- Carries a test needle from a positioner to a wafer under a microscope, and conducts its signal: up to 1000 V or 1 A.
- Datum: the pivot axis, 119 mm from the optical axis. The arm is parked level and works tilted 30 degrees down.
- At the pivot it sits in a 5 mm cross hole of a 10 mm trunnion, where an M3 set screw bears on it.
- The clamp round the trunnion reaches 10 mm ahead of the pivot, with a slot 5.1 mm wide for the arm.
- Needle: 0.5 mm wire, held by an M2 thumb screw. It reaches about 46 mm ahead of its clamping point and must slope 8 degrees down at work.
- The arm must stay 40 mm from the optical axis.
- A test socket with an M3 stud and a 6 mm hexagon takes the lead, on top.
- Load: needle pressure and the pull of a light lead.
- 240 a year.

The arm is itself the conductor, so it is brass, turned from drawn rod and blackened against glare under the microscope. It is also bare: at work the arm, its screws, the trunnion and the steel thumb screw that locks it are live at up to 1000 V, and nothing on the arm keeps a hand off them. A sleeve would not do, for the needle has to stay bare, and a cover just over the arms would be in the way of the objectives. The station's designer is therefore asked for a guard round the whole table, with clear walls and a roof, 1.2 m wide, 1.4 m deep and 2 m high inside. It stands on the floor, clear of the isolated table top. A positively opening switch on its door, wired to the source's interlock input, cuts the source when the door is opened. The needles are set with the source off, and the door is shut before the test. Until the guard and its interlock are in place, the arm is used at no more than 30 V AC or 60 V DC.

Needle and tilt set its length. The needle's hole lies 83 mm from the pivot, which puts the point on the optical axis. The arm ends at 86 mm and, tilted, stays about 43 mm from that axis. The hole rises 22 degrees from the arm, so a 30 degree tilt leaves the needle 8 degrees down.

A 5 mm shank fits trunnion and slot, with a flat for the set screw. The 8 mm body begins 14 mm from the pivot; at full tilt its lower edge just clears the clamp's nose. The last 14 mm taper to 5 mm, to keep the view open. A milled flat on top seats the socket. The holes for needle and needle screw are drilled in a jig, so that they meet.

CAD program (FreeCAD, mm):

```python
"""Probe arm. Origin on the pivot axis; z runs along the arm to the needle, and y points to the arm's top."""

import FreeCAD as App
import Part
from FreeCAD import Vector

RIGHT = Vector(1, 0, 0)
BACK = Vector(0, 1, 0)
UP = Vector(0, 0, 1)


def room(x0, x1, y0, y1, z0, z1):
    """A box by its faces, measured from the origin."""
    return Part.makeBox(x1 - x0, y1 - y0, z1 - z0, Vector(x0, y0, z0))


def facing(at, way):
    """A frame at a point, its z axis along way."""
    return App.Placement(at, App.Rotation(UP, way))


journal_flat = 0.5
running_play = 0.04
arm_d = 8
arm_length = 86
arm_taper = 14
arm_tip_d = 5
arm_shank_d = 5
arm_shank = (-4, 14)
needle, needle_tail, needle_angle, needle_at = (0.5, 47), 3, -22, arm_length - 3
needle_screw = (2, 4, 5.5, 2.5)
probe_jack_stud = (3, 4)
probe_jack_at = 21
probe_jack_seat = 3
needle_seat = App.Placement(Vector(0, 0, needle_at), App.Rotation(RIGHT, needle_angle)) * App.Placement(Vector(0, 0, -needle_tail), App.Rotation())
needle_clamp = facing(Vector(needle[0] / 2, 0, needle_at), RIGHT)
probe_jack_port = facing(Vector(0, probe_jack_seat, probe_jack_at), BACK)


def boss(d, z0, z1, frame=App.Placement()):
    """A cylinder along the z axis of the frame."""
    cylinder = Part.makeCylinder(d / 2, z1 - z0, Vector(0, 0, z0))
    return cylinder.transformed(frame.toMatrix())


def flat(d, z0, z1):
    """The flat on a shaft on which a set screw bears."""
    return room(d / 2 - journal_flat, d, -d, d, z0, z1)


taper = Part.makeCone(arm_d / 2, arm_tip_d / 2, arm_taper, Vector(0, 0, arm_length - arm_taper))
arm = boss(arm_d, arm_shank[1], arm_length - arm_taper).fuse(taper)
arm = arm.fuse(boss(arm_shank_d - running_play, *arm_shank)).removeSplitter()
arm = arm.cut(flat(arm_shank_d, arm_shank[0], -arm_shank[0]))
arm = arm.cut(room(-arm_d, arm_d, probe_jack_seat, arm_d, probe_jack_at - 4.5, probe_jack_at + 4.5))
arm = arm.cut(boss(probe_jack_stud[0], -arm_d, 0, probe_jack_port))
arm = arm.cut(boss(needle_screw[0], -arm_d, arm_d, needle_clamp))
arm = arm.cut(boss(needle[0] + 0.05, 0, needle[1], needle_seat))

result = arm.removeSplitter()
Part.show(result)
```
